- A ring in a robot's wrist: the wrist's near bearing turns on it, and it backs up the fixed gear ring of the bend drive.
- Datum: wrist centre, along the bend axis.
- Bearing 60 × 78 × 10: its inner ring sits from 22 to 32 and needs a shoulder on the outer side. Nothing may touch the outer ring.
- Gear ring: face at 41.5, outside Ø70, with a Ø54 pilot 3 long that must be centred here. Sixteen M3 screws on Ø62 come through it and reach 5 further.
- A thin flexing cup, Ø51, turns inside.
- The wrist body turns round it with a Ø78 bore.
- Radial load on the bearing: about 1.5 kN at peak.
- 150 a year.

Bearing and gear ring must share one axis, so seat and pilot bore are turned in one chucking. C45 suits a thin ring with small threads; 6061 would give M3 screws a weaker hold in 5 mm.

The bore is Ø54 right through. It centres the gear ring's pilot and leaves 1.5 round the flexing cup. The bearing seat is Ø59.98, a close sliding fit, over a 3 mm wall.

The shoulder starts at Ø65, which bears on the inner ring only, then widens by a cone to Ø70 behind the gear ring. This leaves 4 mm to the turning wrist body.

The M3 holes lie midway between bore and outside, with 2.5 of wall each way. Their threads are 6 deep. With the drill's run-out they end just short of the shoulder; deeper ones would break into the bearing seat.

The model, in build123d:

```python
"""J5 journal."""

import math
from functools import cache
from typing import NamedTuple
from build123d import *

PRESS = 0.01  # on the radius: bearing rings in and on their seats
LEAD = 0.5  # lead-in chamfers
INCH = 25.4
CAMERA_THREAD = INCH / 4  # 1/4-20 UNC
METRIC = {3: (0.5, 3.4, 6.5, 5.5, 2.5), 4: (0.7, 4.5, 8, 7, 3), 5: (0.8, 5.5, 10, 8.5, 4), 6: (1, 6.6, 11, 10, 5), 8: (1.25, 9, 15, 13, 6),
          10: (1.5, 11, 18, 16, 8), 12: (1.75, 13.5, 20, 18, 10), 16: (2, 18, 26, 24, 14), 20: (2.5, 22, 33, 30, 17), CAMERA_THREAD: (INCH / 20, 6.8, 11, 9.5, 4.8)}
TAP_DRILL = {3: 2.5, 4: 3.3, 5: 4.2, 6: 5, 8: 6.8, 10: 8.5, 12: 10.2, 16: 14, CAMERA_THREAD: 5.1}
DRILL_POINT = 140


def sin(angle):
    return math.sin(math.radians(angle))


def cos(angle):
    return math.cos(math.radians(angle))


def tan(angle):
    return math.tan(math.radians(angle))


def polar(radius, angle, about=(0, 0)):
    return about[0] + radius * cos(angle), about[1] + radius * sin(angle)


def ring(radius, count, start=0, about=(0, 0)):
    return tuple(polar(radius, start + k * 360 / count, about) for k in range(count))


def facing(way, level, at=(0, 0, 0)):
    """The plane that looks along way ("+X" to "-Z") at that coordinate. Its x is the piece's X (Y, if it looks along X)."""
    axis = "XYZ".index(way[1])
    origin = [level if k == axis else v for k, v in enumerate(at)]
    return Plane(origin, (0, 1, 0) if axis == 0 else (1, 0, 0), [int(way[0] + "1") * (k == axis) for k in range(3)])


class Holes(NamedTuple):
    """Like holes that enter at a plane and run against its normal."""
    plane: Plane
    spots: tuple
    d: float
    depth: float
    kind: str = "through"  # through, tapped, tapped through, reamed or twist-drilled (these end in the drill's point), or seat (milled, with a flat floor)
    sink: tuple = ()  # counterbore: diameter, depth
    over: float = 0  # how far metal may stand above the plane
    lead: float = 0
    fine: float = 0  # the pitch of a fine thread

    @property
    def pitch(self):
        return self.fine or METRIC[self.d][0]

    def drilled(self):
        """Diameter and depth of the drill that goes first."""
        if self.kind.startswith("tapped"):
            return self.d - self.fine if self.fine else TAP_DRILL[self.d], self.depth + (self.kind == "tapped") * math.ceil(2.5 * self.pitch)
        return (self.d - 0.2, self.depth + 1) if self.kind == "reamed" else (self.d, self.depth)

    def cutters(self):
        r = self.d / 2
        if self.sink:
            side = [(self.sink[0] / 2, self.over), (self.sink[0] / 2, -self.sink[1]), (r, -self.sink[1])]
        elif self.lead:
            side = [(r + self.lead, self.over), (r + self.lead, 0), (r, -self.lead)][not self.over:]
        else:
            side = [(r, self.over)]
        floor = [(0, -self.depth)]
        if self.kind in ("tapped", "reamed"):
            d, depth = self.drilled()
            floor = [(d / 2, -self.depth), (d / 2, -depth), (0, -depth - d / 2 / tan(DRILL_POINT / 2))]
        elif self.kind == "twist-drilled":
            floor = [(0, -self.depth - r / tan(118 / 2))]
        tool = Solid.revolve(half_section((0, self.over), *side, (r, -self.depth), *floor), 360, Axis.Z)
        return [tool.moved(self.plane.location * Pos(*spot)) for spot in self.spots]

    def threads(self):
        ends = [[tuple(self.plane.from_local_coords((*spot, z))) for z in (0, -self.depth)] for spot in self.spots]
        return [{"male": False, "d": self.d, "pitch": self.pitch, "from": a, "to": b} for a, b in ends]


class Screws(NamedTuple):
    """A pattern of screws; grip is what lies between their heads and the tapped face."""
    size: int
    length: float
    grip: float
    spots: tuple
    standard: str = "ISO4762"
    washer: tuple = ()  # a captive one: diameter, thickness

    @property
    def name(self):
        if self.size == CAMERA_THREAD:
            return f"socket cap screw 1/4-20 UNC x {self.length / INCH:g} in"
        if self.washer:
            return f"socket cap screw M{self.size} x {self.length}, 10.9, with captive hardened washer {self.washer[0]} x {self.washer[1]}"
        return f"{self.standard} M{self.size}x{self.length}"

    @property
    def shank(self):
        return self.length - (self.washer[1] if self.washer else 0)

    def tapped(self, plane, through=0):
        return Holes(plane, self.spots, self.size, through or math.ceil(self.shank - self.grip) + max(math.ceil(1.5 * METRIC[self.size][0]), 2), "tapped through" if through else "tapped")

    def clear(self, plane, thickness=0, over=0):
        """Clearance holes from the plane on the heads' side, counterbored if the piece is thicker than the grip."""
        sunk = max(thickness - self.grip, 0)
        sink = (self.washer[0] + 2 if self.washer else METRIC[self.size][2], sunk) if sunk or over else ()
        return Holes(plane, self.spots, METRIC[self.size][1], self.grip + sunk, "through", sink, over)

    def on(self, face):
        """The screws in their places; face is the location of the tapped face."""
        screw = make_screw(self.standard, self.size, self.shank, self.washer)
        return [screw.moved(face * Pos(*spot, self.grip)) for spot in self.spots]


def cut(*features):
    for feature in features:
        add(feature.cutters(), mode=Mode.SUBTRACT, clean=False)


def outline(*points):
    """A flat face from its corners (x, y); a third value chamfers the corner, or rounds it if it is negative."""
    turns = []
    for before, point, after in zip((points[-1], *points), points, (*points[1:], points[0])):
        at, size = Vector(*point[:2]), point[2] if len(point) > 2 else 0
        a, b = ((Vector(*p[:2]) - at).normalized() for p in (before, after))
        half = a.get_angle(b) / 2
        back = size if size >= 0 else -size / tan(half)
        middle = at + (a + b).normalized() * (-size / sin(half) + size) if size < 0 else None
        turns.append((at + a * back, middle, at + b * back))
    edges = []
    for (start, middle, end), following in zip(turns, (*turns[1:], turns[0])):
        if (end - start).length > 1e-6:
            edges.append(Edge.make_line(start, end) if middle is None else Edge.make_three_point_arc(start, middle, end))
        if (following[0] - end).length > 1e-6:
            edges.append(Edge.make_line(end, following[0]))
    face = Face(Wire(edges))
    return face if face.normal_at().Z > 0 else -face


def half_section(*points):
    """The section of a round piece from its corners (radius, z), to be revolved about Z."""
    return Plane.XZ * outline(*points)


@cache
def make_screw(standard, size, length, washer=()):
    pitch, _, _, head, socket = METRIC[size]
    r, tip = size / 2, min(0.12 * size, 0.6)
    top = size
    if standard == "ISO7380":
        head, top, socket = {3: 5.7, 4: 7.6, 5: 9.5, 6: 10.5, 8: 14}[size], 0.55 * size, 0.62 * size
        crown = [(head / 2, 0), (head / 2, 0.15 * top), (0.45 * head, 0.4 * top), (0.33 * head, 0.8 * top), (0.2 * head, top)]
    elif standard in ("ISO4026", "ISO4017"):
        crown, top, socket = [], 0, size / 2 if standard == "ISO4026" else 1.6 * size
    else:
        crown = [(head / 2, 0), (head / 2, 0.9 * top), (head / 2 - 0.1 * top, top)]
    if washer:
        crown, top = [(washer[0] / 2, 0), (washer[0] / 2, washer[1]), *((x, z + washer[1]) for x, z in crown)], top + washer[1]
    with BuildPart() as screw:
        revolve(half_section((0, -length), (r, -length, tip), (r, 0), *crown, (0, top)))
        with BuildSketch(Plane.XY.offset(top)):
            RegularPolygon(socket / 2, 6, major_radius=False)
        if standard == "ISO4017":
            extrude(amount=0.7 * size)
        else:
            extrude(amount=-0.55 * top if top else -0.39 * length, mode=Mode.SUBTRACT)
    return screw.part


CUP_FACE = 20
SPLINE_R, SPLINE_Z, SPLINE_PILOT = 35, (CUP_FACE + 21.5, CUP_FACE + 29), (27, 3)
SPLINE_SCREWS = Screws(3, 16, 11, ring(31, 16, 11.25))
WRIST_BEARING = (60, 78, 10)
WRIST_BEARING_AT = 22


def hob(gear, z0, z1):
    extrude(gear.gaps().moved(Pos(0, 0, z0)), z1 - z0, dir=(0, 0, 1), mode=Mode.SUBTRACT, clean=False)


def round_piece(profile, *features, teeth=()):
    with BuildPart() as piece:
        revolve(half_section(*profile))
        cut(*features)
        if teeth:
            hob(*teeth)
    return piece.part


WRIST_JOURNAL = (WRIST_BEARING[0] / 2 - PRESS, WRIST_BEARING_AT + WRIST_BEARING[2])
JOURNAL_PROFILE = [(SPLINE_PILOT[0], WRIST_BEARING_AT, LEAD), (WRIST_JOURNAL[0], WRIST_BEARING_AT, LEAD), WRIST_JOURNAL, (32.5, WRIST_JOURNAL[1]), (SPLINE_R, WRIST_JOURNAL[1] + 1), (SPLINE_R, SPLINE_Z[0], LEAD),
                   (SPLINE_PILOT[0], SPLINE_Z[0], LEAD)]
JOURNAL_HOLES = SPLINE_SCREWS.tapped(facing("+Z", SPLINE_Z[0]))._replace(depth=6)

result = round_piece(JOURNAL_PROFILE, JOURNAL_HOLES)
```
